Cable plugs sit under the rear deck of a fire robot, and fitters must get at them. Please design the removable panel that closes that deck.

Measure in plan from the middle of the deck's front edge, x to the rear, y to the right. The deck is flat and falls 74 mm over its length of 609. It is 320 wide in front and 184 at the back, with fixed, painted sheet all round.

Under it lies a frame with M5 threads at (20, ±112), (365, ±100) and (589, ±68). Beside the mast, the frame's right side is cut away.

A sheet metal mast stands through the deck's right edge, centred on y = 132. Its front face is at x = 114 and 78 wide. From there it widens to 130 at x = 166 and runs straight to its back at x = 312. It is fitted later and must not rub.

Rain and hose spray fall on it; the space below may get wet. We need 60 a year.

The panel has to come off, clear the mast and lie flat on its frame. It carries nothing, and the frame supports its edges, except for some 200 mm beside the mast, where the sheet has only itself to carry. So a flat 2 mm DC01 sheet is enough. It is laser-cut with no bends, then painted all over, as bare DC01 would rust in the spray.

The surrounding sheet is welded and painted, so a tight fit would scrape. The panel stops about 1 mm short of the deck's front and side edges, and more at the tail, where the surface turns down steeply.

The mast crosses the right edge, so its opening is a notch, open to that side. It follows the mast's shape with 4 mm of room in front and at the flank, and 6 mm behind. Inner corners are rounded by 2 mm.

Six 5.5 mm holes match the threads in the frame. The gaps let water through, which the space below allows, so there is no gasket.

The part in build123d (millimetres):

```python
"""Deck panel, drawn where it sits on the robot: the middle of the deck's front edge is at (38, 0, 596), x to the rear, y to the right and z up."""

from math import atan2, degrees, tan
from build123d import *

SEAM = 0.1  # root gap of welded sheet seams
CLEAR = {3: 3.4, 4: 4.5, 5: 5.5, 6: 6.6, 8: 9, 10: 11, 12: 13.5, 16: 18}
SIDES = (-1, 1)  # left, right
SKIN_T, SKIN_BEND = 2, 2
NOSE_X, TAIL_X, HULL_HALF, HEM_Z = -550, 647, 265, 361
NOSE_RIDGE, NOSE_CORNER = (NOSE_X, 131, 507), (NOSE_X, HULL_HALF, 480)
BROW_X, BROW_Z = -480, 529
PEAK, WAIST, DECK_END = (38, 160, 596), (178, HULL_HALF, 517), (TAIL_X, 92, 522)
VENT_FOOT, VENT_END_X, TAIL_SHOULDER = (46, 182), 165, (TAIL_X, 252, 472)
TONGUE = [(139, 414), (83, 389)]  # (half width, z) of the hood's folded tongue
DECK_SCREWS = [(x, s * y) for x, y in ((58, 112), (403, 100), (627, 68)) for s in SIDES]
MAST_Y = 132
MAST_FRONT = 152
MAST_REAR = 350
MAST_HALF = 65
MAST_NOSE = (39, 24)
MAST_SPLAY = 2


def outline(points, radius=0.0, plane=Plane.XY):
    """A sketch of one polygon, its corners rounded."""
    area = sum(a[0] * b[1] - a[1] * b[0] for a, b in zip(points, [*points[1:], points[0]]))
    with BuildSketch(plane) as sketch:
        Polygon(*(points if area > 0 else points[::-1]), align=None)
        if radius:
            fillet(sketch.vertices(), radius)
    return sketch.sketch


def drill(plane, spots, d, depth):
    """Holes that go into the piece from the plane."""
    for spot in spots:
        add(Solid.make_cylinder(d / 2, depth, Plane(plane.from_local_coords(spot), z_dir=-plane.z_dir)), mode=Mode.SUBTRACT)


def pierce(plane, spots, d, reach=3.0):
    """Holes through a sheet whose face is the plane."""
    drill(plane.offset(1), spots, d, reach + 1)


def facet_plane(points):
    """The plane of a flat facet; its corners run anticlockwise seen from outside."""
    points = [Vector(p) for p in points]
    normal = sum((a.cross(b) for a, b in zip(points, [*points[1:], points[0]])), Vector()).normalized()
    across = Vector(1, 0, 0) if abs(normal.X) < 0.9 else Vector(0, 1, 0)
    return Plane(points[0], x_dir=across - normal * across.dot(normal), z_dir=normal)


def on_facet(points, x=None, y=None, z=None):
    """The point of a facet's plane that has the two given coordinates."""
    plane, given = facet_plane(points), [x, y, z]
    k, normal = given.index(None), tuple(plane.z_dir)
    given[k] = (plane.z_dir.dot(plane.origin) - sum(n * g for n, g in zip(normal, given) if g is not None)) / normal[k]
    return tuple(given)


def flat_spot(points, **where):
    """The same point in the facet's own plane."""
    spot = facet_plane(points).to_local_coords(Vector(on_facet(points, **where)))
    return spot.X, spot.Y


def outward(facets, centre):
    """Facets wound so that they face away from the centre."""
    return {name: points if facet_plane(points).z_dir.dot(Vector(points[0]) - Vector(centre)) > 0 else points[::-1] for name, points in facets.items()}


def both_sides(facets):
    """Facets given on the right side, and their mirror images on the left."""
    return {f"{side} {name}": [(x, s * y, z) for x, y, z in points] for name, points in facets.items() for side, s in (("left", -1), ("right", 1))}


def across(*points):
    """A facet that spans the middle, from its corners on the right side."""
    return [*points, *((x, -y, z) for x, y, z in points[::-1])]


def folded(shell, names, thickness, radius, gap=SEAM):
    """Sheet metal behind the named facets of a shell. Each is bent from an earlier one; at every other shared edge it stops short, for a seam."""
    planes = {name: facet_plane(points) for name, points in shell.items()}
    edges = {name: [(Vector(a), Vector(b)) for a, b in zip(points, [*points[1:], points[0]])] for name, points in shell.items()}
    shared = {(name, other): (a, b) for name in names for a, b in edges[name] for other in shell if other != name
              if any((a - d).length + (b - c).length < 0.01 for c, d in edges[other])}
    bends = [next((parent, name) for parent in names[:k] if (parent, name) in shared) for k, name in enumerate(names) if k]

    def turn(name, other, a, b):
        return atan2(planes[name].z_dir.cross(planes[other].z_dir).dot((b - a).normalized()), planes[name].z_dir.dot(planes[other].z_dir))

    def setback(angle, bent):
        return (radius * bent + thickness * (angle > 0)) * tan(abs(angle) / 2) + (0 if bent else gap / 2)

    faces = {}
    for name in names:
        face = Face(Wire.make_polygon(shell[name]))
        for a, b in edges[name]:
            for other in (o for o in shell if o != name and any((a - d).length + (b - c).length < 0.01 for c, d in edges[o])):
                back = setback(turn(name, other, a, b), (name, other) in bends or (other, name) in bends)
                along = (b - a).normalized()
                inward, p, q = planes[name].z_dir.cross(along), a - along * 2 * back, b + along * 2 * back
                face = max(face.cut(Face(Wire.make_polygon([p - inward * 0.01, q - inward * 0.01, q + inward * back, p + inward * back]))).faces(), key=lambda f: f.area)
        faces[name] = face
    solids = [Solid.extrude(faces[name], planes[name].z_dir * -thickness) for name in names]
    for parent, name in bends:
        a, b = shared[parent, name]
        along, angle, normal = (b - a).normalized(), turn(parent, name, a, b), planes[parent].z_dir
        back = setback(angle, True)
        feet = {parent: a + normal.cross(along) * back, name: a - planes[name].z_dir.cross(along) * back}
        spans = [[(Vector(v) - a).dot(along) for v in faces[n].vertices() if (Vector(v) - foot).cross(along).length < 1e-4] for n, foot in feet.items()]
        p, q = (feet[parent] + along * s for s in (max(map(min, spans)), min(map(max, spans))))
        axis = Axis(p - normal * (radius + thickness) if angle > 0 else p + normal * radius, along if angle > 0 else -along)
        solids.append(Solid.revolve(Face(Wire.make_polygon([p, q, q - normal * thickness, p - normal * thickness])), degrees(abs(angle)), axis))
    return solids[0].fuse(*solids[1:], tol=1e-4).clean() if bends else solids[0]


def cover_facets():
    vent_foot = on_facet([NOSE_RIDGE, NOSE_CORNER, WAIST], x=VENT_FOOT[0], y=VENT_FOOT[1])
    brow = on_facet([NOSE_RIDGE, vent_foot, PEAK], x=BROW_X, z=BROW_Z)
    vent, haunch = [PEAK, vent_foot, WAIST], [PEAK, DECK_END, TAIL_SHOULDER]
    apart = [on_facet(vent, x=VENT_END_X, y=y)[2] - on_facet(haunch, x=VENT_END_X, y=y)[2] for y in (0, 1)]
    vent_end = on_facet(haunch, x=VENT_END_X, y=apart[0] / (apart[0] - apart[1]))
    tail_corner = on_facet([vent_end, WAIST, TAIL_SHOULDER], x=TAIL_X, y=HULL_HALF)
    nose_hem, tail_hem = (NOSE_X, HULL_HALF, HEM_Z), (TAIL_X, HULL_HALF, HEM_Z)
    tongue = [NOSE_RIDGE, *((NOSE_X, y, z) for y, z in TONGUE)]
    facets = both_sides({"side": [nose_hem, NOSE_CORNER, WAIST, tail_corner, tail_hem], "shoulder": [NOSE_RIDGE, NOSE_CORNER, WAIST, vent_foot],
                         "strip": [NOSE_RIDGE, vent_foot, PEAK, brow], "vent": [PEAK, vent_foot, WAIST, vent_end],
                         "bevel": [vent_end, WAIST, tail_corner, TAIL_SHOULDER], "haunch": [PEAK, vent_end, TAIL_SHOULDER, DECK_END]})
    facets |= {"hood": across(brow, PEAK), "brow": across(NOSE_RIDGE, brow), "tongue": across(*tongue), "deck": across(PEAK, DECK_END),
               "nose": across(nose_hem, NOSE_CORNER, *tongue), "tail": across(tail_hem, tail_corner, TAIL_SHOULDER, DECK_END)}
    return outward(facets, (0, 0, HEM_Z))


COVER = cover_facets()


def mast_notch(facet, room=4.0):
    """A sketch on a deck facet of the opening that the mast's shroud passes through."""
    nose = MAST_NOSE[0] + room / 2
    plan = across((MAST_FRONT - room, nose, 0), (MAST_FRONT - room + MAST_SPLAY * (MAST_HALF + room - nose), MAST_HALF + room, 0), (MAST_REAR + room + 2, MAST_HALF + room, 0))
    return outline([flat_spot(facet, x=x, y=MAST_Y + y) for x, y, _ in plan], 2, facet_plane(facet))


facet = COVER["deck"]
with BuildPart() as panel:
    add(folded(COVER, ["deck"], SKIN_T, SKIN_BEND, gap=1.6))
    extrude(mast_notch(facet), -SKIN_T, mode=Mode.SUBTRACT)
    pierce(facet_plane(facet), [flat_spot(facet, x=x, y=y) for x, y in DECK_SCREWS], CLEAR[5])

result = panel.part
```
